A swinging lever brings this blade down through adhesive foam tape on a hardened anvil. It must part the foam and stop on the liner under it, which is only 0.2 mm thick.
- The blade lies against the lever's flat end, which begins 3.5 mm above the cutting edge.
- A ledge on the lever, 10 mm above the edge, reaches 0.8 mm out and takes the force of the cut, up to 225 N.
- Two M2.5 screws and a clamp plate hold the blade to the lever's end. Their threads are 9 mm apart, 6.5 mm above the edge.
- Tape is 12 mm wide now and up to 16 mm later. The side plates beside it stand 17 mm apart.
- The edge must be parallel to the ledge, or one side cuts the liner.
- It is replaced when worn, without setting it square again.
- 100 a year, plus spares.

A 0.2 mm liner leaves no room for a crooked edge. The blade is therefore located by its back: back and edge are ground parallel in one fixture, 10 mm apart, and the back sits on the ledge. A new blade comes out square without adjustment, and the screws don't carry the cut. On the ledge the pressure is 225 / (16.4 × 0.8) = 17 MPa.

O1 tool steel is laser cut soft, hardened, then ground. The blade is 1 mm thick with a 20° bevel on one side only. Its other side stays flat against the lever, and just 3.5 mm stands free below it.

The width of 16.4 mm covers the widest tape and leaves 0.3 mm at each side plate. Two 2.9 mm holes, 9 mm apart, give M2.5 screws enough play for the back to find the ledge.

The model, in FreeCAD:

```python
"""Blade, lying flat: the side at Z = 0 goes against the lever, and Y runs from the edge to the back.
Its edge is the X axis, ground from the upper side and parallel to its back."""

import math
import FreeCAD as App
import Part
from FreeCAD import Vector

CLEAR = {2.5: 2.9, 3: 3.4, 4: 4.5, 5: 5.5, 6: 6.6}
BLADE_T = 1
BLADE_EDGE_B = 7.5
BLADE_H = 10
BLADE_W = 16.4
BLADE_BEVEL = 20
BLADE_SCREW_B = 14
BLADE_SCREWS_Z = (-4.5, 4.5)


def outline(x, *corners):
    """A closed outline through (y, z), in the plane at x."""
    points = [Vector(x, y, z) for y, z in corners]
    return Part.Face(Part.makePolygon(points + points[:1]))


def holes(shape, z, points, d, depth):
    """Cuts holes that go down from the height z."""
    return shape.cut([Part.makeCylinder(d / 2, depth, Vector(x, y, z - depth)) for x, y in points])


BLADE_HOLES = [(z, BLADE_SCREW_B - BLADE_EDGE_B) for z in BLADE_SCREWS_Z]

blade = outline(-BLADE_W / 2, (0, 0), (BLADE_H, 0), (BLADE_H, BLADE_T), (BLADE_T / math.tan(math.radians(BLADE_BEVEL)), BLADE_T)).extrude(Vector(BLADE_W, 0, 0))
blade = holes(blade, BLADE_T, BLADE_HOLES, CLEAR[2.5], BLADE_T)

result = blade
Part.show(result)
```
